Inside a heavy caster's swivel, two taper roller bearings of 50 mm bore stand 26 mm apart, inner ring to inner ring, and a nut clamps those rings towards each other. Something must keep them apart and set the bearings' play. It goes in before the 50 mm kingpin, inside a fixed bore of 80 mm, and must already be near the axis when the pin comes. The bearing cages stand out up to 5 mm into the gap from each side. 200 a year.

The nut's clamp has to pass from ring to ring without touching the cages, and the part has to centre itself before there is a pin to centre it. Those two needs give a ring with a collar.

It is turned from C45 tube, nominally 26 long, and faced to suit its own pair of bearings for 0.05 of end float. Taking the play out by facing means the nut can be pulled up hard.

The bore is 50.2, an easy slide over the pin. At each end a nose of 57 meets the inner ring. After its chamfers it has about 320 mm² of face, good for some 110 kN before C45 yields.

The collar between the noses is 79 across. In the 80 bore it can sit no more than 0.5 off the axis, so the pin's end finds its way. It starts 6 from each end, which leaves the cages 1 mm.

The part in CadQuery (millimetres):

```python
"""Swivel spacer."""

import cadquery as cq

PLATE_T = 20
CROWN_Z = 260
TAPER_BORE = 50
SWIVEL_T = 32
SWIVEL_B = 32
CUP_SHOULDER = 80
RING_L = 14
SPACER_NOSE, SPACER_NOSE_D, SPACER_COLLAR_D = 6, 57, CUP_SHOULDER - 1
LOWER_CUP_Z, UPPER_CUP_Z = CROWN_Z + PLATE_T + RING_L + SWIVEL_T, 352

long = UPPER_CUP_Z - LOWER_CUP_Z + 2 * (SWIVEL_T - SWIVEL_B)

bore, nose, collar, half = TAPER_BORE / 2 + 0.1, SPACER_NOSE_D / 2, SPACER_COLLAR_D / 2, long / 2

spacer = (
    cq.Workplane("XY")
    .circle(nose)
    .extrude(half, both=True)
    .faces("<Z or >Z")
    .edges()
    .chamfer(0.5)
    .union(cq.Workplane("XY").circle(collar).extrude(half - SPACER_NOSE, both=True))
    .cut(cq.Workplane("XY").circle(bore).extrude(long, both=True))
    .faces("<Z or >Z")
    .edges(cq.selectors.RadiusNthSelector(0))
    .chamfer(1)
)

result = spacer
```
